Three keys on top of a floor-cleaning robot work three tact switches. Please design the piece that the finger touches.

Take the top of the switch board as zero height and the middle switch as origin. The switches stand in a row at 17 mm pitch, and their buttons are 5 mm high. The deck lies over the board from 5.4 to 7.4 mm, and a removable lid ends at 11.4 mm. Both have an opening of 64.4 x 18.4 mm with round ends, centred on the row. The board is 86 x 22 mm. Its screw posts, 5 mm across, stand 38.5 mm either side of the middle.

Wet fingers and dust must not get straight to the switches. The piece must stay in place when the lid comes off. It should end level with the lid. We need 50,000 a year.

One soft piece for all three keys closes the opening, where three hard caps would leave gaps for water. Moulded silicone bends enough to need no hinges.

The pad is a hollow cap, 64 x 18 mm, with 1.5 mm walls that stand on the board and a 1.4 mm roof level with the lid. A flange 1.5 mm wide lies under the deck, so the pad cannot be pulled out. It ends 33.5 mm from the middle and clears the screw posts.

A plunger over each switch ends 0.25 mm above the button, so no switch is held down at rest. Dimples, 11 mm across and 0.3 mm deep, show the finger where to press.

The model, in CadQuery:

```python
"""Key pad, placed as in the robot: the brief's origin, on the board's top at the middle switch, is at x = 0, y = -77, z = 74.6."""

import math
import cadquery as cq

DRAFT = 0.6
HEIGHT = 86
DECK_Z = 80
KEY_Y, KEY_PITCH, KEY_PAD = -77, 17, (64, 18)
KEY_BOARD_Z = 73
KEY_SWITCH_H = 5
BOARD_T = 1.6


def panel(z0, z1, r=8.9, grow=0):
    w, h = KEY_PAD
    return (
        cq.Workplane("XY", origin=(0, KEY_Y, z0))
        .box(w + 2 * grow, h + 2 * grow, z1 - z0, centered=(True, True, False))
        .edges("|Z")
        .fillet(r + grow)
    )


def boss(spots, r, z0, z1, draft=DRAFT):
    """Round features of radius r at z0, narrowing down toward z1."""
    high = z0 - z1
    narrow = r - high * math.tan(math.radians(draft))
    cone = cq.Solid.makeCone(narrow, r, high, cq.Vector(0, 0, z1))
    return cq.Workplane("XY").pushPoints(spots).eachpoint(lambda loc: cone.moved(loc))


def make_key_pad():
    keys, foot = [(k * KEY_PITCH, KEY_Y) for k in (-1, 0, 1)], KEY_BOARD_Z + BOARD_T
    key_pad = (
        panel(foot, HEIGHT)
        .union(panel(DECK_Z - 1.2, DECK_Z, grow=1.5))
        .cut(panel(foot, HEIGHT - 1.4, grow=-1.5))
        .union(boss(keys, 1.8, HEIGHT - 1, foot + KEY_SWITCH_H + 0.25))
    )
    dimples = cq.Workplane("XY", origin=(0, 0, HEIGHT)).pushPoints(keys).circle(11 / 2).extrude(-0.3)
    return key_pad.cut(dimples)  # finger dimples


result = make_key_pad()
```
